A hydrogen cylinder hangs under a drone's hub in two strapped cradles, with one of these pieces on each side of each cradle: 120 a year. Seen along the cylinder, with its axis as datum, the hub's flat underside is 81 mm up, with M3 clearance holes 42 and 92 mm to the side. The cylinder is 156 mm across and wrapped in a 2 mm sponge strip that should be squeezed by about 0.7 mm. The strap's end is held by an upright M4 shoulder screw 85 mm to the side, and its lever presses up against a level face 37 mm above the axis, 95 mm to the side. The screw pulls down with up to 143 N. At the front cradle a 12 mm payload rail passes through the piece near its end, 78 mm to the side and 58 mm up, and pushes up with about 70 N in a landing. Left and right should be the same part.

Everything this piece meets lies in one plane across the cylinder, so it is a flat plate: 7 mm of 6061, wide enough for M4 and M3 threads in its edges. The profile is milled in one setting. Both faces are alike, so turned round it serves the other side.

The cradle's arc has a radius of 79.3 mm, which is the cylinder's 78 plus 2 mm of sponge less the 0.7 mm squeeze. The block runs from 32 to 98 mm out, so it holds both hub screws and gives the strap's lever its bearing face. The M4 thread is 10 mm deep, since it carries the spring load all the time. The M3 threads are 7 mm deep.

A 12.1 mm hole takes the rail, and is there in all four so that only one part is made. The loads are small for this section, so four further holes, 8 to 16 mm across, lighten it between the threads.

The part in CadQuery (millimetres):

```python
"""Saddle. Drawn flat, with the cylinder's axis at the origin."""

import cadquery as cq

PITCH = {2: 0.4, 2.5: 0.45, 3: 0.5, 4: 0.7, 5: 0.8, 6: 1, 18: 1.5}
HUB_Z = 308
TANK_D = 156
TANK_Z = 227
STRAP_SCREW_X = 85
LINER_T = 2
LINER_SQUEEZE = 0.7
STRAP_TAP = 10
SADDLE_T, SADDLE_X, SADDLE_Z, SADDLE_SCREW_X = 7, (32, 98), 264, (42, 92)
SADDLE_WINDOWS = {16: (61, 69), 11: (78, 73), 10: (76, 44.5), 8: (91.5, 60)}
CRADLE_R = TANK_D / 2 + LINER_T - LINER_SQUEEZE
RAIL_D = 12
RAIL_X = 78
RAIL_Z = 285
EYE_PLAY = 0.1


def tapped(d, depth):
    """A blind tapped hole from z = 0 downward, with its run of tap drill."""
    drill = cq.Workplane("XY").circle((d - PITCH[d]) / 2).extrude(-(depth + 3 * PITCH[d]))
    return cq.Workplane("XY").circle(d / 2).extrude(-depth).union(drill)


def disc(d, centre):
    return (
        cq.Workplane("XY", origin=(*centre, -SADDLE_T))
        .circle(d / 2)
        .extrude(2 * SADDLE_T)
    )


top, low = HUB_Z - TANK_Z, SADDLE_Z - TANK_Z
saddle = (
    cq.Workplane("XY", origin=(SADDLE_X[0], low, 0))
    .box(SADDLE_X[1] - SADDLE_X[0], top - low, SADDLE_T, centered=(False, False, True))
    .cut(disc(2 * CRADLE_R, (0, 0)))
    .edges("|Z")
    .fillet(1.5)
    .cut(disc(RAIL_D + EYE_PLAY, (RAIL_X, RAIL_Z - TANK_Z)))
)
for d, centre in SADDLE_WINDOWS.items():
    saddle = saddle.cut(disc(d, centre))
for x in SADDLE_SCREW_X:
    saddle = saddle.cut(
        tapped(3, 7).rotate((0, 0, 0), (1, 0, 0), -90).translate((x, top, 0))
    )
saddle = saddle.cut(
    tapped(4, STRAP_TAP)
    .rotate((0, 0, 0), (1, 0, 0), 90)
    .translate((STRAP_SCREW_X, low, 0))
)

result = saddle
```
